Needed: a lid for the resolver chamber at the back of a servo motor, removed for service. 5,000 a year.

Measured from the joint face, rearward positive:
- The chamber's rim is 90.4 across, its bore 80 and 3 deep, with a rebate for a 1.5 mm O-ring.
- Four M4 threads start at -3, at radius 36.9 on the diagonals. Screws are M4 x 20, heads 7 across and 4 high.
- The shaft's tail, 10 across, turns and reaches +4. Loose leads reach +5 out to radius 31.
- Nothing needs centring by this part.
- Paper dust and splashed water must stay out, at the screws too.
- It may stand up to 25 mm behind the joint, and no screw head may stand proud.

The lid carries no load beyond its screws, so a thin pressure die casting in A380 is enough. At this volume the die leaves only the sealing side to turn and the holes to finish.

It is 15 mm deep with a 3 mm end wall. The ceiling at +12 mm clears the shaft's tail by 8 mm. The outside is a shallow cone with fins that run over the rim.

The spigot is 79.94 mm, a slip fit in the 80 mm bore. It only has to carry the O-ring.

The screws lie inside the O-ring, so water could follow them in. Each counterbore, 8.2 mm wide and 5.2 deep, takes a 1 mm sealing washer under a 4 mm head and leaves it 0.2 mm below the surface. A boss under each ear carries the screw force down to the thread, and 6.2 mm of screw engages.

Rim and bosses both touch the chamber, so their levels must be turned closely alike.

CAD program (build123d, mm):

```python
"""Rear cover."""

from functools import cache
from math import radians, tan
from build123d import *

HALF = 52.5  # half the motor's 105 mm square; here it only bounds blanks that are trimmed
COVER_L = 15
STOCK = 0.5
LEAD_IN = 0.5
QUARTERS = (0, 90, 180, 270)
DIAGONALS = (45, 135, 225, 315)
FIN_PITCH, FIN_T, INNER_FINS = 6, 2.6, 5
FIN_FIELD = 21.2  # to the outer face of the two thick fins
GROOVE_W = FIN_PITCH - FIN_T
THICK_FIN_IN = INNER_FINS * FIN_PITCH / 2 + GROOVE_W / 2
COVER_SPIGOT_D = 80
COVER_SPIGOT_L = 3
SPIGOT_PLAY, COVER_PLAY = 0.02, 0.06  # on the diameter; the cover slips on with the second, and the first is a default that it does not use
FLANGE_CORNER_R = 69
M4_CLEAR = 4.5
BARREL_R = 45.2
REAR_FIN_LOW = 48.4
COVER_FLAT_R, COVER_SLOPE, COVER_CROWN, COVER_FIN_CORNER, COVER_DRAFT = 27, 16, 0.4, 4, 1.2
COVER_RIM_L, COVER_RIM_EDGE, GROOVE_END_R = 6.2, 4, 29
EAR_R, EAR_IN, EAR_EDGE = 42.8, 17, 2
COVER_SCREW_R, COVER_SINK_D, COVER_SINK_DEPTH = 36.9, 8.2, 5.2
COVER_WALL = 3
COVER_BOSS_R = 4.6


def lean(length, angle):
    """How far a face that leans by angle moves over length."""
    return length * tan(radians(angle))


def outline(corners):
    """A face through corners (x, y) or (x, y, radius), counter-clockwise."""
    with BuildSketch(mode=Mode.PRIVATE) as plan:
        with BuildLine():
            Polyline(*[c[:2] for c in corners], close=True)
        make_face()
        for x, y, radius in (c for c in corners if len(c) == 3):
            fillet(plan.vertices().sort_by_distance((x, y, 0))[0], radius)
    face = plan.face()
    return face if face.normal_at().Z > 0 else -face


def turned(corners, arc=360):
    """A body of revolution about z, from its corners (r, z) or (r, z, radius)."""
    with BuildPart(mode=Mode.PRIVATE) as body:
        revolve(Plane.XZ * outline(corners), Axis.Z, arc)
    return body.part


def drafted(corners, z0, z1, angle):
    """A prism on corners at z0, whose sides lean in by angle toward z1."""
    with BuildPart(mode=Mode.PRIVATE) as body:
        extrude(Plane.XY.offset(z0) * outline(corners), amount=z1 - z0)
        draft(body.faces().filter_by(lambda f: abs(f.normal_at().Z) < 0.5), Plane((0, 0, z0), z_dir=(0, 0, z1 - z0)), angle)
    return body.part


def oblong(x0, x1, y0, y1):
    return [(x0, y0), (x1, y0), (x1, y1), (x0, y1)]


def round_axis(shape, angles):
    return [shape.rotate(Axis.Z, angle, transform=True) for angle in angles]


def fin_places():
    """Middle and nominal thickness of the seven fins of one side."""
    thick = [(side * (THICK_FIN_IN + FIN_FIELD) / 2, FIN_FIELD - THICK_FIN_IN) for side in (-1, 1)]
    return thick + [((k - (INNER_FINS - 1) / 2) * FIN_PITCH, FIN_T) for k in range(INNER_FINS)]


def screw_boss(wall_r, z0, z1):
    """A boss for a cover screw, tied to the wall and drafted from z0 to its face at z1."""
    w = COVER_BOSS_R + lean(abs(z1 - z0), 1.5)
    return drafted([(COVER_SCREW_R - w, -w, w - 0.5), (wall_r, -w), (wall_r, w), (COVER_SCREW_R - w, w, w - 0.5)], z0, z1, 1.5)


def spigot(d, length, z, way, play=SPIGOT_PLAY):
    """Corners (r, z) of a spigot that stands on a face at z along way, from its root to its chamfered end."""
    r = (d - play) / 2
    return [(r, z), (r, z + way * (length - LEAD_IN)), (r - LEAD_IN, z + way * length)]


@cache
def rear_cover_casting():
    face, spigot_end = -STOCK, -COVER_SPIGOT_L - STOCK
    cone = lambda r: COVER_L - lean(r - COVER_FLAT_R, COVER_SLOPE)
    rim_top = BARREL_R - 0.15 - COVER_RIM_EDGE
    with BuildPart() as cover:
        add(turned([(0, spigot_end), (COVER_SPIGOT_D / 2 + STOCK, spigot_end), (COVER_SPIGOT_D / 2 + STOCK + 0.1, face), (BARREL_R, face),
                    (BARREL_R - 0.15, COVER_RIM_L, COVER_RIM_EDGE), (rim_top - 1, COVER_RIM_L + 0.4), (GROOVE_END_R, cone(GROOVE_END_R) - 0.2),
                    (COVER_FLAT_R - 0.5, COVER_L), (0, COVER_L)]))
        with BuildPart(mode=Mode.PRIVATE) as fins:
            add(drafted(oblong(-25, 25, 5, REAR_FIN_LOW), face, COVER_L + 1, COVER_DRAFT))
            with BuildSketch(Plane.XZ):
                with BuildLine():
                    Polyline((COVER_FLAT_R, COVER_L), (0, COVER_L), (0, face), (60, face), (60, cone(60)))
                    SagittaArc((60, cone(60)), (COVER_FLAT_R, COVER_L), -COVER_CROWN)
                make_face()
            revolve(axis=Axis.Z, mode=Mode.INTERSECT)
            fillet(fins.edges().filter_by(lambda e: e.bounding_box().min.Y > REAR_FIN_LOW - 1 and e.bounding_box().min.Z > 3), COVER_FIN_CORNER)
            add(Part([drafted(oblong(x - t / 2 - 0.1, x + t / 2 + 0.1, 19, HALF), face, COVER_L + 1, COVER_DRAFT).solid() for x, t in fin_places()]), mode=Mode.INTERSECT)
        add(round_axis(fins.part, QUARTERS))
        # Ears that sink the screws
        with BuildPart(mode=Mode.PRIVATE) as ear:
            add(turned([(0, 1), (EAR_R + 0.3, 1), (EAR_R - 0.1, COVER_L, EAR_EDGE), (0, COVER_L)]))
            add(drafted(oblong(EAR_IN, HALF, EAR_IN, HALF), 0, COVER_L + 1, COVER_DRAFT), mode=Mode.INTERSECT)
        add(round_axis(ear.part, QUARTERS))
        # The hollow, with a boss under each ear
        hollow_r, ceiling = COVER_SPIGOT_D / 2 - COVER_WALL, COVER_L - COVER_WALL
        add(turned([(0, spigot_end), (hollow_r + 0.2, spigot_end), (hollow_r - 0.2, COVER_RIM_L - 2, 2), (COVER_FLAT_R - 0.5, ceiling, 3), (0, ceiling)]), mode=Mode.SUBTRACT)
        add(round_axis(screw_boss(hollow_r + 2, ceiling - 1, spigot_end), DIAGONALS))
        # Cored leads for the screw holes and their counterbores
        hole_r, sink_r, sink_floor = M4_CLEAR / 2 - 0.2, COVER_SINK_D / 2 - 0.3, COVER_L - COVER_SINK_DEPTH + STOCK
        with PolarLocations(COVER_SCREW_R, 4, 45):
            add(turned([(0, spigot_end), (hole_r, spigot_end), (hole_r - 0.4, sink_floor), (sink_r - 0.3, sink_floor), (sink_r, COVER_L), (0, COVER_L)]), mode=Mode.SUBTRACT)
    return cover.part


far, inner = FLANGE_CORNER_R, COVER_SCREW_R - COVER_BOSS_R - 2
with BuildPart() as cover:
    add(rear_cover_casting())
    add(turned([(far, 0), *spigot(COVER_SPIGOT_D, COVER_SPIGOT_L, 0, -1, COVER_PLAY), (inner, -COVER_SPIGOT_L), (inner, -8), (far, -8)]), mode=Mode.SUBTRACT)
    with Locations((0, 0, COVER_L)), PolarLocations(COVER_SCREW_R, 4, 45):
        CounterBoreHole(M4_CLEAR / 2, COVER_SINK_D / 2, COVER_SINK_DEPTH)

result = cover.part
```
